A seam tracker feels its way along a fillet joint with this part, which slides on bare steel plate all day just ahead of the arc. It wears out and is replaced by hand; each of the 200 trackers a year needs one, besides spares.

- It must touch both plates of a 90° corner with its very end.
- The probe's axis leans 33° up from the floor plate and 24° away from the upright one.
- Holder: a 3.2 mm bore, 9.5 mm deep, opening to 4.4 mm at its mouth. A thumb screw bears on the shank 5 mm inside.
- The point stands 20 mm ahead of the holder's face.
- Side force: 2 N in use, up to 52 N in a crash, when the holder's rod should bend and this part shouldn't.

Sliding wear and a thin shank both call for hard steel: 420 stainless, turned, hardened and tumbled smooth so that it doesn't scratch or catch.

The end is a ball of 1.6 mm radius, small enough to sit in the corner. Behind it the tip widens as a cone of 20° to its axis. The upright plate is only 24° away, so the cone clears both plates and the ball alone touches. It ends at 7 mm diameter, which gives fingers something to pull on.

The 3 mm shank is 9 mm long and slides into the holder's bore. It is the weak section: in a crash, 52 × 20 = 1,040 N mm on 2.65 mm³ is 390 MPa. Soft stainless would bend at 240 MPa; hardened 420 doesn't. A 0.6 mm fillet at the shank's root spares it a sharp notch, and fits inside the holder's opened mouth.

CAD program (build123d, mm):

```python
"""Stylus tip."""

import math
from build123d import *

TIP_D, TIP_L, TIP_R, TIP_SHANK = 7, 20, 1.6, (3, 9)


def rounds(part):
    return part.edges().filter_by(GeomType.CIRCLE)


def rims(part, radius):
    return [e for e in rounds(part) if abs(e.radius - radius) < 0.005 and e.is_closed]


shank, top, cone = TIP_SHANK[0] / 2, TIP_L + TIP_SHANK[1], math.radians(20)
tangent = (TIP_R * math.cos(cone), TIP_R * (1 - math.sin(cone)))
with BuildPart() as tip:
    with BuildSketch(Plane.XZ):
        with BuildLine():
            RadiusArc((0, 0), tangent, -TIP_R)
            Polyline(tangent, (TIP_D / 2, tangent[1] + (TIP_D / 2 - tangent[0]) / math.tan(cone)), (TIP_D / 2, TIP_L), (shank, TIP_L), (shank, top - 0.3), (shank - 0.3, top), (0, top), (0, 0))
        make_face()
    revolve(axis=Axis.Z)
    fillet([e for e in rims(tip, shank) if abs(e.center().Z - TIP_L) < 0.1], 0.6)

result = tip.part
```
